60 of these a year hold a crossed roller bearing on the hollow shaft of a wafer robot's turning head. It fits from below and turns with the shaft. Depths are measured down from the bearing's lower face.
- Bearing's inner ring: bore 100 mm, face out to 120 mm. The standing outer ring starts at 125 mm.
- Shaft: stainless, bore 66 mm, outside 100 mm. Its end lies 0.2 mm inside the bearing's face.
- From 4 to 22 mm down, the part turns inside a fixed bore of 120 mm.
- Nine cables and tubes pass through the shaft and twist by 150 degrees each way; they must not meet a sharp edge or lose room.
- Tilting moment on the bearing: 100 N m.

Two diameters bound the ring. Inside, the cables need the shaft's full 66 mm. Outside, the fixed bore of 120 mm stands still while the ring turns. A ring of 66 x 116 keeps 2 mm of air all round and still covers 8 mm of the bearing's inner ring. The shaft's end is 0.2 mm short, so the clamping force goes into the bearing.

It is turned from aluminium 6061-T6, 8 mm thick. The edges of the bore are chamfered so that the leads don't chafe.

Eight M5 screws on an 83 mm circle go up into the shaft. The moment adds at most 4 x 100 / (8 x 0.083) = 600 N to one of them. Their heads hang free below the ring, down to 13 mm, where there is room, so the ring keeps its full thickness under each head and needs no counterbores. The heads' inner edges lie 4 mm outside the cable bore.

The part in CadQuery (millimetres):

```python
"""Inner clamp ring. z points up along the shaft's axis, and the bearing's lower face is at z = 22."""

import cadquery as cq

CLEARANCE = {3: 3.4, 4: 4.5, 5: 5.5, 6: 6.6, 8: 9, 12: 13.5}

BEARING_Z = (22, 42)
INNER_RING_D = 116
INNER_RING_T = 8
SHAFT_BORE = 66
EDGE = 0.4

ring = (
    cq.Workplane("XY", origin=(0, 0, BEARING_Z[0] - INNER_RING_T))
    .circle(INNER_RING_D / 2)
    .circle(SHAFT_BORE / 2)
    .extrude(INNER_RING_T)
    .faces("<Z or >Z")
    .edges()
    .chamfer(EDGE)
    .faces(">Z")
    .workplane(origin=(0, 0, BEARING_Z[0]))
    .polarArray(83 / 2, 0, 360, 8)
    .hole(CLEARANCE[5])
)

result = ring
```
